On the left of a drone's nose camera, this piece carries one end of the tilt axis and should look like the round motor of a gimbal. With x measured left from the mid-plane, y to the tail and z up, the axis lies at y = -62.5, z = 19. The camera's hub has a 5.4 mm bore, ends at x = 16.7, and holds a 5 x 1 mm O-ring at x = 15.1 in a groove 6.84 mm across. A flat ear of the belly shell, with its outer face at x = 18.1 and a 5.4 mm hole on the axis, lies against the piece. Behind it the ear has a 3.4 mm wide slot at y = -49.6, which leads to a boss with a cored hole at x = 13.6, top at z = 16. Folded rotor blades pass outside, so stay within x = 25 at the axis. Hand tilting meets about 8 mN m of friction here. Yearly need: 200,000.

One ABS moulding does three jobs: cover, bearing and fixing. The shell has 1 mm walls and lies flat on the ear. Two round steps, out to x = 23 and 24.4, give it the look of a motor and stay inside the 25 mm limit.

The trunnion grows from the inside of the outer step and reaches x = 12.8, well past the O-ring. At 5.2 mm it runs with 0.1 mm a side in the hub and squeezes the ring by (1 - (6.84 - 5.2)/2) = 18 %, which gives the friction. A 3 mm bore down its middle keeps the wall near 1.1 mm, so it doesn't sink. Its end is tapered to enter the ring.

A flat tenon, 3.2 x 1.3 mm, passes the slot and lies on the boss, where one screw holds it. The screw is inside the belly and doesn't show.

CAD program (CadQuery, mm):

```python
"""Left cheek."""

import math
import cadquery as cq

CAMERA_WALL = 1.0
DRAFT = 1.0
CLEAR_D = 1.6
TILT_Y, TILT_Z = -62.5, 19
TRUNNION_D, TRUNNION_BORE, TRUNNION_END = 5.2, 3, 12.8
EAR_OUT = 18.1
CHEEK_R, CHEEK_OUT, CHEEK_TAIL = 8, 21.6, -47.5
CHEEK_CAPS = [(7.2, 23), (4.9, 24.4)]  # radius, outer face
CHEEK_EYE, CHEEK_LINE_Z = (19.8, 23.9, 1.8, 3), 18.4  # the eye: x, z, width, height
TENON_X, TENON_Y, TENON_Z, TENON_W, TENON_T = 13.6, -49.6, 16, 3.1, 1.2


def tan(degrees):
    return math.tan(math.radians(degrees))


def pin(d, x0, x1, draft=DRAFT):
    """A round boss or core pin on the tilt axis, d across at x0, narrowing toward x1."""
    h = abs(x1 - x0)
    direction = cq.Vector(math.copysign(1, x1 - x0), 0, 0)
    cone = cq.Solid.makeCone(d / 2, d / 2 - h * tan(draft), h, cq.Vector(x0, TILT_Y, TILT_Z), direction)
    return cq.Workplane(obj=cone)


def cheek_outline(inset):
    """The cheek's side view about its middle, set in by inset."""
    length = CHEEK_TAIL - (TILT_Y - CHEEK_R)
    return (
        cq.Sketch()
        .rect(length - 2 * inset, 2 * (CHEEK_R - inset))
        .vertices("<X")
        .fillet(max(CHEEK_R - 0.1 - inset, 0.2))
        .reset()
        .vertices(">X")
        .fillet(max(1.2 - inset, 0.2))
        .reset()
    )


def cheek_body(wall=0.0):
    h = CHEEK_OUT - EAR_OUT
    middle = (TILT_Y - CHEEK_R + CHEEK_TAIL) / 2
    body = (
        cq.Workplane("YZ", origin=(EAR_OUT - wall, middle, TILT_Z))
        .placeSketch(
            cheek_outline(wall),
            cheek_outline(wall + h * tan(DRAFT)).moved(cq.Location(cq.Vector(0, 0, h))),
        )
        .loft(ruled=True)
    )
    if not wall:
        body = body.faces(">X").edges().fillet(0.35)
    start = CHEEK_OUT
    for r, x in CHEEK_CAPS:
        body = body.union(pin(2 * (r - wall), start - wall, x - wall, 4))
        start = x
    return body


def cheek_eye():
    x, z, w, h = CHEEK_EYE
    return (
        cq.Workplane("XZ", origin=(x, TILT_Y - CHEEK_R / 2, z))
        .rect(w, h)
        .extrude(20)
        .edges("|Y")
        .fillet(w / 2 - 0.05)
    )


def tenon():
    tip, root = TENON_X - 1.8, CHEEK_OUT - 0.5
    w, t = TENON_W + 0.1, TENON_T + 0.1
    inset = (root - tip) * tan(0.5)
    return (
        cq.Workplane("YZ", origin=(tip, TENON_Y, TENON_Z + TENON_T / 2))
        .rect(w - 2 * inset, t - 2 * inset)
        .workplane(offset=root - tip)
        .rect(w, t)
        .loft(ruled=True)
    )


def make_left_cheek():
    """Imitates a gimbal motor. Its trunnion carries the camera; its tenon is screwed to the belly."""
    inside = CHEEK_CAPS[1][1] - CAMERA_WALL
    screw = cq.Workplane("XY", origin=(TENON_X, TENON_Y, TENON_Z - 1)).circle(CLEAR_D / 2).extrude(3)
    line_start = TILT_Y + CHEEK_R - 0.5
    line = cq.Workplane("XY", origin=(CHEEK_OUT - 0.12, line_start, CHEEK_LINE_Z - 0.25)).box(
        0.12, CHEEK_TAIL - line_start, 0.5, centered=False
    )
    return (
        cheek_body()
        .faces(">X")
        .edges()
        .chamfer(0.3)
        .cut(cheek_body(CAMERA_WALL))
        .union(pin(TRUNNION_D - 0.03, TRUNNION_END + 0.8, inside, -0.5))
        .union(pin(TRUNNION_D - 0.03, TRUNNION_END + 0.8, TRUNNION_END, 20))
        .cut(pin(TRUNNION_BORE, TRUNNION_END, inside, 0.5))
        .union(tenon())
        .cut(screw)
        .cut(cheek_eye())
        .cut(line)
    )


result = make_left_cheek()
```
